- Drives the leg gears in a rover's shoulder from a planetary gearmotor.
- Datum: z = 0 at the gearhead's face, along its shaft.
- Gearhead shaft: 6 mm with a flat 0.5 deep, ending at z = 15, bonded into the pinion with retaining compound. It may carry torque only, no side load.
- Two bearings 10 × 19 × 5: one at z = 7 to 12, which can be pressed on with a support behind it, and one at z = 29 to 34 in a lid that goes on last, by hand.
- Meshes with a 42-tooth wheel, module 1, 20 degrees, 29 mm away, toothed from z = 12.5 to 28.5.
- A second wheel's teeth sweep to within 7 mm of the axis, from z = 21 to 28.5.
- Room along the axis: from z = 3, where the wall that holds the gearhead ends, to z = 34.2, where the lid is closed.
- Torque 4.8 N m, 5.9 at peak, both ways.
- Greased, in a closed case. Four a year.

A centre distance of 29 with 42 teeth leaves 16 for the pinion. The second wheel forbids teeth above z = 21, so they run from 12.5 to 20.5, and beyond them the shaft drops to 12.9 across, 0.55 clear of the passing tips.

At peak the tooth carries 5.9 / 0.008 = 740 N, and 740 / (8 × 1 × 0.295) = 310 MPa at its root. That asks for steel, so it is 42CrMo4, turned with its shaft, hobbed, hardened and ground on the journals.

Bearings on both sides keep the 785 N of full tooth force off the gearhead: 535 N goes to the near one and 250 N to the far one. The near journal is 10.01, a press fit. The far one is 9.98, so that the lid slides on by hand.

The socket is broached to the shaft's flat over 12.5 mm. Beyond it the bore opens to 6.5, which lets the broach run out.

CAD program (build123d, mm):

```python
"""Drive pinion. The gearhead's face, z = 0 in the brief, is at z = 164 here.
Runs in two bearings: the near one takes 535 N of its peak tooth force, and the lid's 250 N; the gearhead gives it torque only.
It is pressed into the near bearing while that can be supported from behind; the lid's bearing floats, and slides on by hand"""

from collections import namedtuple
from math import acos, cos, degrees, radians, sin, sqrt, tan
from build123d import *

K5 = 0.01
Bearing = namedtuple("Bearing", "bore outside width land")
B6800 = Bearing(10, 19, 5, 12.9)
CLOSE = 0.02
Motor = namedtuple("Motor", "head motor tail pilot shaft reach screw screws circle socket", defaults=[0])
SHOULDER_MOTOR = Motor((26, 47), (25, 42), (24, 17), 12, 6, 15, 2.5, 4, 19, -7)
FLAT = 0.5  # depth of the flat on the gearhead's shaft
CASE_FLOOR = 176
CASE_TOP = 193
SHOULDER_MOTOR_AT = 164
MODULE, GEAR_W, BACKLASH = 1, 8, 0.08
DRIVE_TEETH = 16


def polar(r, angle, centre=(0, 0)):
    return centre[0] + r * cos(radians(angle)), centre[1] + r * sin(radians(angle))


def chain(corners):
    """Lines and arcs (start, middle or None, end) round corners: (a, b), (a, b, radius) or (a, b, -chamfer)."""
    turns = []
    for before, corner, after in zip(corners[-1:] + corners[:-1], corners, corners[1:] + corners[:1]):
        p, size = Vector(*corner[:2]), corner[2] if len(corner) > 2 else 0
        u, v = (Vector(*before[:2]) - p).normalized(), (Vector(*after[:2]) - p).normalized()
        half = acos(u.dot(v)) / 2
        back = size / tan(half) if size > 0 else -size
        turns.append((p + u * back, p + (u + v).normalized() * (size / sin(half) - size) if size > 0 else None, p + v * back))
    joined = [s for a, b in zip(turns, turns[1:] + turns[:1]) for s in (a, (a[2], None, b[0]))]
    return [s for s in joined if (s[2] - s[0]).length > 1e-6]


def bounded(segments):
    edges = [Edge.make_line(a, b) if middle is None else Edge.make_three_point_arc(a, middle, b) for a, middle, b in segments]
    face = Face(Wire(edges))
    return face if face.normal_at().Z > 0 else -face


def outline(*corners):
    return bounded(chain(list(corners)))


def halved(section):
    """A turned section is listed as (diameter, z, radius or -chamfer)."""
    return [(d / 2, *rest) for d, *rest in section]


def turned(section, mode=Mode.ADD, place=Location()):
    revolve(place * (Plane.XZ * outline(*halved(section))), Axis(place), mode=mode)


def disc(d, x=0, y=0):
    return Face(Wire.make_circle(d / 2, Plane((x, y, 0))))


def slab(face, z0, z1, mode=Mode.ADD, plane=Plane.XY):
    """Extrudes a sketch between two heights over a plane."""
    extrude(plane.offset(z0) * face, z1 - z0, dir=plane.z_dir, mode=mode)


def pocket(face, z0, z1, plane=Plane.XY):
    slab(face, z0, z1, Mode.SUBTRACT, plane)


def d_shape(d):
    """The section of a shaft with a flat toward +x."""
    x = d / 2 - FLAT
    a, b = Vector(x, sqrt(d * d / 4 - x * x)), Vector(x, -sqrt(d * d / 4 - x * x))
    return bounded([(a, Vector(-d / 2, 0), b), (b, None, a)])


def teeth(count, phase=0):
    """An involute gear of 20 degrees, with a tooth at phase."""
    pitch = MODULE * count / 2
    base, root, tip = pitch * cos(radians(20)), pitch - 1.25 * MODULE, pitch + MODULE
    involute = lambda r: degrees(tan(acos(min(base / r, 1))) - acos(min(base / r, 1)))
    half = lambda r: 90 / count - degrees(BACKLASH / 2 / pitch) + involute(pitch) - involute(r)
    foot, segments = max(base, root), []
    for k in range(count):
        p = lambda r, side, n=0: Vector(*polar(r, phase + (k + n) * 360 / count + side * half(r)))
        waist = (foot + tip) / 2
        segments += [(p(root, -1), None, p(foot, -1)), (p(foot, -1), p(waist, -1), p(tip, -1)), (p(tip, -1), p(tip, 0), p(tip, 1)),
                     (p(tip, 1), p(waist, 1), p(foot, 1)), (p(foot, 1), None, p(root, 1)), (p(root, 1), None, p(root, -1, 1))]
    return bounded([s for s in segments if (s[2] - s[0]).length > 1e-6])


PINION_AT = CASE_FLOOR + 0.5
PINION_FOOT, PINION_SOCKET, PINION_END = SHOULDER_MOTOR_AT + 3.5, SHOULDER_MOTOR_AT + SHOULDER_MOTOR.reach + 1, CASE_TOP + B6800.width - 0.3
DRIVE_TIP, PILOT_HOLE = MODULE * (DRIVE_TEETH + 2), SHOULDER_MOTOR.shaft - 2 * FLAT
JOURNAL_D, LID_JOURNAL_D = B6800.bore + K5, B6800.bore - CLOSE
DRIVE_PINION_SECTION = [(PILOT_HOLE, PINION_FOOT), (JOURNAL_D, PINION_FOOT, -0.3), (JOURNAL_D, CASE_FLOOR), (B6800.land, CASE_FLOOR), (B6800.land, PINION_AT), (DRIVE_TIP, PINION_AT),
                        (DRIVE_TIP, PINION_AT + GEAR_W), (B6800.land, PINION_AT + GEAR_W), (B6800.land, CASE_TOP), (LID_JOURNAL_D, CASE_TOP), (LID_JOURNAL_D, PINION_END, -0.3),
                        (6.5, PINION_END), (6.5, PINION_SOCKET), (PILOT_HOLE, PINION_SOCKET)]

with BuildPart() as p:
    turned(DRIVE_PINION_SECTION)
    pocket(disc(30) - teeth(DRIVE_TEETH), PINION_AT, PINION_AT + GEAR_W)
    pocket(d_shape(SHOULDER_MOTOR.shaft), PINION_FOOT, PINION_SOCKET)

result = p.part
```
